- Carries 24 round-bottomed tubes (18 × 100 mm, 25 g full) at 25° in an evacuated centrifuge at 25,000 rpm. Every tip needs 50,000 g, half of them 65,000 g.
- Datum: the face under the lid's 43 mm foot. The lid's 28.96 mm spigot enters 3.5 mm below it.
- The lid's O-ring, 149.7 mm outside, is centred 14.75 mm above datum. Its 146.4 mm lip starts 8 mm above, its 162 mm flange 19 mm above.
- A drive ring, 32.06 mm across and 30 high, has its top 13 mm below datum. Grip only its top 4.5 mm. A 32 mm spindle fills the bore below.
- Provide 8 mm of 1-14 UNS thread on the axis.
- Hold 45 mL of spill outside the lid's seal.
- Room: 250 mm across, 135 mm below datum.
- The shop's ball cutters can't reach the pocket bottoms.
- 600 a year.

Speed settles the material. At 111 mm radius a free ring carries ρv² = 238 MPa in aluminium but over 660 in steel, so the body is turned from a forged 7075-T6 round.

One row of 24 would outgrow the room, so 16 cavities reach 106 mm radius and 8 reach 86 mm: 74,100 and 60,100 g. The outer cone runs parallel to them, leaving the outer ones 4.3 mm of wall. Each 18.3 mm cavity ends in a ball with a drill point 1.5 mm deeper, to be filled later, as no ball cutter reaches.

The hub is 43 mm across, so that tools on the inner cavities' axes pass it by about 1 mm. Its 32 mm socket is 4.5 mm long; below, the bore opens to 32.5 mm and leaves the drive ring free. The mouth is a 25° cone that wedges the O-ring. Outside it a channel of 82.5 mm radius holds about 66 mL at speed. Above the socket, 9 mm is left for the thread.

The part in FreeCAD (millimetres):

```python
"""Rotor body; z = 0 is the underside of its foot, and the brief's datum is the hub's top, at z = 124."""

import FreeCAD as App
import Part
from FreeCAD import Vector
from math import cos, radians, sin, tan

ANGLE = 25
SIN, COS, TAN = sin(radians(ANGLE)), cos(radians(ANGLE)), tan(radians(ANGLE))
CAVITY_D, LEAD_IN = 18.3, 0.5
POINT_ANGLE = 118
POINT_Z = CAVITY_D / 2 / sin(radians(POINT_ANGLE / 2))
R_MIN, R_MAX, ROW_STEP = 52, 106, 20
OUTER_COUNT, INNER_COUNT, FIRST_OUTER = 16, 8, -9
FIRST_INNER = FIRST_OUTER - 180 / OUTER_COUNT
BALL_R, BALL_Z = R_MAX - CAVITY_D / 2, 38.5  # centre of an outer cavity's round bottom
MOUTH_R = R_MIN + CAVITY_D / 2 * COS
BARREL = (BALL_R - MOUTH_R) / SIN  # from that centre to the mouth
MOUTH_Z = BALL_Z + BARREL * COS
ROWS = {"outer": (BALL_R, BALL_Z, OUTER_COUNT, FIRST_OUTER),
        "inner": (BALL_R - ROW_STEP, BALL_Z - ROW_STEP * TAN, INNER_COUNT, FIRST_INNER)}
HEIGHT, BODY_R, BULGE, BULGE_Z = 142.5, 111, 13, 37
FOOT_R, FOOT_H, FOOT_EDGE, FOOT_FILLET, HEEL = 65, 13, 1, 2, 10
COLLAR_R, COLLAR_Z, COLLAR_TOP_EDGE, COLLAR_LOW_EDGE = 89.5, 116.5, 6, 4
WAIST_Z, WAIST_FILLET = 114, 3
OPENING_R, OPENING_Z, OPENING_EDGE = 73.5, 137, 0.3  # lower edge of the cone on which the rim O-ring seals
CHANNEL_R, CHANNEL_FILLET = 82.5, 3
CHANNEL_Z = 121.5
HUB_R, HUB_Z, MOAT_Z, MOAT_FILLET = 21.5, 124, 102.5, 6
SPOT_R, SPOT_Z, EDGE = 14.5, 120, 0.5  # the hub's counterbore centres the lid
HUB_THREAD = 25.4
RECESS_R, RECESS_FILLET, BOSS_R, BOSS_Z = 55, 4, 26, 2  # ring recess underneath, whose floor is the balancing land
BORE_R, FLARE_R, FLARE_L = 16.25, 18.5, 8
SOCKET_R, SOCKET_L, SHOULDER_Z = 16, 4.5, 111  # the drive insert's socket, up in the hub where spinning widens it least


def cone_r(z):
    """Radius of the body's outer cone at the height z."""
    return BODY_R - BULGE + (BULGE - (z - BULGE_Z) * SIN) / COS


def floor_r(z):
    """Radius of the dished floor, which is square to the cavities, at the height z."""
    return MOUTH_R + (z - MOUTH_Z) / TAN


BULGE_CORNER = (BODY_R - BULGE + BULGE * (COS + SIN), BULGE_Z - BULGE * (COS - SIN), BULGE)
BORE = [(SOCKET_R, SHOULDER_Z), (SOCKET_R, SHOULDER_Z - SOCKET_L), (BORE_R, SHOULDER_Z - SOCKET_L - 1),
        (BORE_R, BOSS_Z + FLARE_L), (FLARE_R, BOSS_Z)]
RECESS = [(BOSS_R, BOSS_Z, -EDGE), (BOSS_R, FOOT_H, RECESS_FILLET), (RECESS_R, FOOT_H, RECESS_FILLET), (RECESS_R, 0, -EDGE)]
UNDERSIDE = [(FOOT_R, 0, FOOT_EDGE), (FOOT_R, FOOT_H, FOOT_FILLET), (BULGE_CORNER[0] - (BULGE_CORNER[1] - FOOT_H) / TAN, FOOT_H, HEEL)]
COLLAR = [(cone_r(WAIST_Z), WAIST_Z, WAIST_FILLET), (COLLAR_R, COLLAR_Z, COLLAR_LOW_EDGE), (COLLAR_R, HEIGHT, COLLAR_TOP_EDGE)]
OPENING = [(OPENING_R + (HEIGHT - OPENING_Z) * TAN, HEIGHT, -EDGE), (OPENING_R, OPENING_Z, -OPENING_EDGE)]
CHANNEL = [(CHANNEL_R, OPENING_Z, CHANNEL_FILLET), (CHANNEL_R, CHANNEL_Z, CHANNEL_FILLET)]
DISH = [(floor_r(CHANNEL_Z), CHANNEL_Z, CHANNEL_FILLET), (floor_r(MOAT_Z), MOAT_Z, MOAT_FILLET), (HUB_R, MOAT_Z, MOAT_FILLET), (HUB_R, HUB_Z, -EDGE)]
HUB = [(SPOT_R, HUB_Z, -EDGE), (SPOT_R, SPOT_Z), (HUB_THREAD / 2, SPOT_Z), (HUB_THREAD / 2, SHOULDER_Z)]


def half_section(corners):
    """The face within the corners, with their fillets and chamfers."""
    points = [Vector(corner[0], 0, corner[1]) for corner in corners]
    turns = []  # start, end and edge of each corner
    for i, corner in enumerate(corners):
        p = points[i]
        if len(corner) == 2:
            turns.append((p, p, None))
            continue
        size = corner[2]
        before = (points[i - 1] - p).normalize()
        after = (points[(i + 1) % len(points)] - p).normalize()
        half = before.getAngle(after) / 2
        setback = size / tan(half) if size > 0 else -size
        start, end = p + before * setback, p + after * setback
        if size > 0:
            middle = p + (before + after).normalize() * (size / sin(half) - size)
            edge = Part.Arc(start, middle, end).toShape()
        else:
            edge = Part.LineSegment(start, end).toShape()
        turns.append((start, end, edge))
    edges = []
    for i, (start, end, edge) in enumerate(turns):
        edges.append(Part.LineSegment(turns[i - 1][1], start).toShape())
        if edge:
            edges.append(edge)
    return Part.Face(Part.Wire(edges))


def cavities(row):
    """The centres of a row's round bottoms, z along each cavity."""
    r, z, count, first = ROWS[row]
    tilted = App.Placement(Vector(r, 0, z), App.Rotation(Vector(0, 1, 0), -ANGLE))
    return [App.Placement(Vector(0, 0, 0), App.Rotation(Vector(0, 0, 1), first + 360 / count * k)) * tilted for k in range(count)]


CAVITIES = cavities("outer") + cavities("inner")

r, point = CAVITY_D / 2, radians(POINT_ANGLE / 2)
low, high = Vector(r * cos(point), 0, -r * sin(point)), Vector(r, 0, 0)
bottom = Part.Arc(low, Vector(r * cos(point / 2), 0, -r * sin(point / 2)), high).toShape()
sides = Part.makePolygon([high, Vector(r, 0, BARREL - LEAD_IN), Vector(r + LEAD_IN + 1, 0, BARREL + 1),
                          Vector(0, 0, BARREL + 1), Vector(0, 0, -POINT_Z), low])
cavity = Part.Face(Part.Wire([bottom] + sides.Edges)).revolve(Vector(0, 0, 0), Vector(0, 0, 1), 360)

section = half_section([*BORE, *RECESS, *UNDERSIDE, BULGE_CORNER, *COLLAR, *OPENING, *CHANNEL, *DISH, *HUB])
body = section.revolve(Vector(0, 0, 0), Vector(0, 0, 1), 360)
body = body.cut([cavity.transformed(place.toMatrix()) for place in CAVITIES])

result = body
Part.show(result)
```
